- Closes the service window under a robot's wrist gear case. Fitters open it to set gears and to put in grease.
- Datum: window centre, x along the forearm.
- Window: 100 × 56 mm, corner radius 14 mm.
- Milled pad round it: 130 × 86 mm, corner radius 29 mm.
- Eight M4 threads: (±40, ±35), (0, ±35) and (±57, 0).
- A 2.5 mm rubber gasket lies between and should stay squeezed to about 2 mm all round.
- Grease inside with no pressure to speak of; dust and oil splash outside.
- It rides far out on the arm, where every gram loads the joints.
- 400 a year.

A lid like this leaks where it bows between screws and lets the gasket relax. The screws stand about 40 mm apart, and a 5 mm plate stays nearly flat over that span.

In aluminium it weighs about 140 g; the same plate in steel would weigh some 410 g, out at the wrist.

The outline follows the pad, 130 × 86 mm with 29 mm corners, so the gasket is covered to its edge and no lip stands out to catch a hose. Holes of 4.5 mm leave more than 5 mm to the edge.

It is a flat plate, so the laser cuts the outline from sheet, and the eight holes are drilled in a jig. Tumbling breaks the edges, since fitters handle the cover often, and paint finishes it.

The model, in FreeCAD:

```python
"""Window cover. Behind it the mitre gears are greased, and their backlash and tooth contact are checked while the shims are picked."""

import FreeCAD as App
import Part
from FreeCAD import Vector

CLEAR = {3: 3.4, 4: 4.5, 5: 5.5, 6: 6.6, 8: 9, 10: 11, 12: 13.5, 16: 17.5, 20: 22}
WINDOW = (100, 56)
WINDOW_RIM = 15
GEAR_LID = 5


def corners(x, y):
    return [(x, y), (-x, y), (-x, -y), (x, -y)]


def panel(width, height, radius, thickness):
    box = Part.makeBox(width, height, thickness, Vector(-width / 2, -height / 2, 0))
    upright = [e for e in box.Edges if e.BoundBox.ZLength > thickness / 2]
    return box.makeFillet(radius, upright)


LID_HOLES = [*corners(WINDOW[0] / 2 - 10, WINDOW[1] / 2 + 7),
             *[p for s in (1, -1) for p in ((0, s * (WINDOW[1] / 2 + 7)), (s * (WINDOW[0] / 2 + 7), 0))]]


def window_cover_blank():
    """The window's outline, widened by a rim all round; x runs along the forearm."""
    return panel(WINDOW[0] + 2 * WINDOW_RIM, WINDOW[1] + 2 * WINDOW_RIM, 14 + WINDOW_RIM, GEAR_LID)


cover = window_cover_blank()
cover = cover.cut([Part.makeCylinder(CLEAR[4] / 2, GEAR_LID + 2, Vector(x, y, -1)) for x, y in LID_HOLES])

result = cover
Part.show(result)
```
